Damp air leaves the oven through its roof, and the user sets the rate with a rotary shutter. This part is the fixed seat under that shutter. Heights are from the outer face of the 1 mm steel roof.

A tube of 38 mm outside and 36 mm inside diameter comes up through a 44 mm roof hole. Its end stands at 1 mm and rises with the hot chamber by up to 539 × 17×10⁻⁶ × 230 = 2.1 mm. The grommet around it is 48 mm wide and 1.5 mm high. Three 2.9 mm tapping screws hold the seat to the roof. Their pilot holes lie 35 mm from the axis, at 80°, 200° and 320° from the oven's right, counted anticlockwise from above.

The shutter is a flat disc, 44 mm across, with three 10 mm ports centred 11.5 mm from its axis. It must go from open to shut in 60°. It turns on a 4 mm stud, and a 6.5 mm wide spring below the seat draws it down with about 4 N.

Expect wet air at up to 250 °C. Yearly need: 1,000.

The hot tube can reach 1 + 2.1 = 3.1 mm above the roof, so the seat's underside lies at 4.2 mm. That makes the part a shallow dish: a raised flat, a cone and a flat rim. It is round, and 1,000 a year hardly pay for a press tool, so it is spun from 0.8 mm stainless steel 304 and then drilled.

That leaves 1.1 mm over the hot tube. With the raised flat 1 mm lower, the seat would clear the tube by only 0.1 mm. Neither spinning nor the setting of the tube's end is that exact, so a hot tube could push the seat up.

The raised flat is 46 mm across, 1 mm wider than the shutter all round. It has the shutter's three 10 mm ports. After a 60° turn the port centres are 11.5 mm apart, which leaves 1.5 mm of metal between the holes to shut them. The ports end 16.5 mm from the axis, inside the tube's 18 mm radius. The spring bears on the underside, 3.2 mm clear of them. A 4.2 mm hole guides the stud.

The rim is 80 mm across. Its three screw holes lie 35 mm from the axis, well outside the grommet.

The part in CadQuery (millimetres):

```python
"""Vent flange."""

import cadquery as cq

S = 0.8
SMALL_CLEAR = 3.2
FLANGE_D = 80
FLANGE_H = 5  # the underside clears the hot tube by 1.1 mm
SHUTTER_D = 44
PORT_D = 10
PORT_R = 11.5

under = [(0, FLANGE_H - S), (SHUTTER_D / 2 + 1, FLANGE_H - S), (FLANGE_D / 2 - 9, 0), (FLANGE_D / 2, 0)]

flange = (
    cq.Workplane("XZ")
    .polyline(under + [(r, z + S) for r, z in under[::-1]])
    .close()
    .revolve(360, (0, 0, 0), (0, 1, 0))
)

# ports
flange = (
    flange.copyWorkplane(cq.Workplane("XY", origin=(0, 0, FLANGE_H)))
    .polarArray(PORT_R, 0, 360, 3)
    .hole(PORT_D)
    .pushPoints([(0, 0)])
    .hole(2 * 2.1)
)

# flange holes
flange = (
    flange.copyWorkplane(cq.Workplane("XY", origin=(0, 0, FLANGE_H)))
    .polarArray(FLANGE_D / 2 - 5, 80, 360, 3)
    .hole(SMALL_CLEAR)
)

result = flange
```
